An empty fruit bin of about 45 kg is held ready above a harvester by two jaws, one at each side, pressing on its walls and catching it from below. Design one jaw's face; 50 are needed a year. The jaw hangs on a 50 mm square post. With the datum at the post's pivot, z along the post and y away from the bin, two 40 mm square stubs reach out to y = -73.5 at z = 450 and 712, and can be welded to. They are tubes with 3 mm walls, closed by the post at their other end. A 5 mm bracket right under the lower stub reaches the same plane over 200 mm of width, and can be welded to as well. The bin's underside rests at about z = 406, and its wall bears on a 6 mm rubber pad that is glued to the jaw. Each jaw presses with about 400 N and bears half the bin. Branches sweep past, and it stays outdoors.

Pressing and catching can be done by one sheet with a single fold: an upright plate on the stubs, and a ledge that goes under the bin. It is 3 mm S235, laser-cut and folded, welded to the stubs and the bracket, and only then hot-dip zinc-coated, as welding would burn the zinc off.

A plain plate would seal both stubs, and a sealed tube can burst in the zinc bath. So the plate has two 12 mm vent holes into each stub: one 10 mm left of and 10 mm below the stub's middle, the other 10 mm right of and 10 mm above it. Air leaves by one while zinc runs in by the other, and both stay 1 mm clear of the tube's walls. The rubber pad covers them later.

The ledge is 510 mm wide and reaches about 135 mm in from the plate. If half the bin, 220 N, bore on its very edge, the fold would see 220 × 133 = 29,000 N mm over 510 mm of width, or 38 MPa. The plate is worse off where it hands that moment to the lower stub, which is only 40 mm wide. From the stub's upper edge the pull spreads at about 45 degrees, to 120 mm of plate at the lower edge, where the bracket bears: 29,000 / (120 × 3² / 6) is about 160 MPa, against a yield of 235 MPa. The lower vent hole, at z = 440, leaves 100 - 12 = 88 mm of plate. The moment grows from the stub's upper edge to its lower one, and is 29,000 × 30 / 40 = 21,750 N mm there: 21,750 / (88 × 3² / 6) is about 165 MPa. So 3 mm is enough.

The plate rises to z = 797, past the upper stub. Only its foot needs the ledge's full width, so its sides sweep in to about 170 mm near the top. That saves weight on a raised arm, and the curved flanks and rounded top let branches slide off.

The model, in build123d:

```python
"""Bell. Bell-shaped jaw with a ledge that goes under the bin."""

import math
from build123d import *

THROUGH = 4000  # a cut that passes through any piece
Z = Vector(0, 0, 1)


def sin(angle):
    return math.sin(math.radians(angle))


def tan(angle):
    return math.tan(math.radians(angle))


def both_ways(half):
    """An outline that is symmetric about u = 0, from its half."""
    return half + [(-p[0], *p[1:]) for p in reversed(half) if p[0]]


BELL_PLATE_Y = -75
BELL_T = 3
BELL_SPAN = (-260, 260)
BELL_SECTION = [(BELL_PLATE_Y, 800), (BELL_PLATE_Y, 405), (BELL_PLATE_Y - 135, 405)]
BELL_PROFILE = both_ways([(255, 380), (255, 425), (235, 430), (105, 545, 220), (78, 797, 70)])
BELL_VENTS = [(d, z + d) for z in (450, 712) for d in (-10, 10)]  # two into each stub, at opposite corners


def closed(corners):
    """A face from (start, middle, end) arcs and (point,) corners, joined by straight lines."""
    edges = []
    for here, after in zip(corners, corners[1:] + corners[:1]):
        if len(here) == 3:
            edges.append(Edge.make_three_point_arc(*here))
        if (here[-1] - after[0]).length > 1e-5:
            edges.append(Edge.make_line(here[-1], after[0]))
    face = Face(Wire(edges))
    return face if face.normal_at().Z > 0 else -face


def rounded(before, here, after, radius):
    """The arc that rounds a corner."""
    a, b = (before - here).normalized(), (after - here).normalized()
    half = a.get_angle(b) / 2
    return here + a * radius / tan(half), here + (a + b).normalized() * radius * (1 / sin(half) - 1), here + b * radius / tan(half)


def outline(points):
    """A polygon through (u, v); a third number rounds that corner."""
    at = [Vector(*p[:2]) for p in points]
    return closed([rounded(at[k - 1], at[k], at[(k + 1) % len(at)], p[2]) if len(p) > 2 and p[2] else (at[k],) for k, p in enumerate(points)])


def strip(middle, t):
    """The section of a folded sheet along its middle line; a third number is an inside radius other than the usual."""
    at, sides = [Vector(*p[:2]) for p in middle], ([], [])
    for k, p in enumerate(middle):
        a = (at[max(k, 1)] - at[max(k, 1) - 1]).normalized()
        b = (at[k + 1] - at[k]).normalized() if k + 1 < len(at) else a
        out, turn = Z.cross(a + b) * (t / 2 / (1 + a.dot(b))), a.cross(b).Z
        radius = p[2] if len(p) > 2 else t if t < 5 else 1.5 * t
        for side, sign in zip(sides, (1, -1)):
            corner = at[k] + out * sign
            side.append((corner.X, corner.Y, 0 if abs(turn) < 1e-6 else radius + t * (turn * sign < 0)))
    return outline(sides[0] + sides[1][::-1])


with BuildPart() as part:
    with BuildSketch(Plane.YZ.offset(BELL_SPAN[0])):
        add(strip(BELL_SECTION, BELL_T))
    extrude(amount=BELL_SPAN[1] - BELL_SPAN[0])
    with BuildSketch(Plane.XZ):
        add(outline(BELL_PROFILE))
        with Locations(*BELL_VENTS):  # vent the stubs in the zinc bath
            Circle(12 / 2, mode=Mode.SUBTRACT)
    extrude(amount=THROUGH, both=True, mode=Mode.INTERSECT)

result = part.part
```
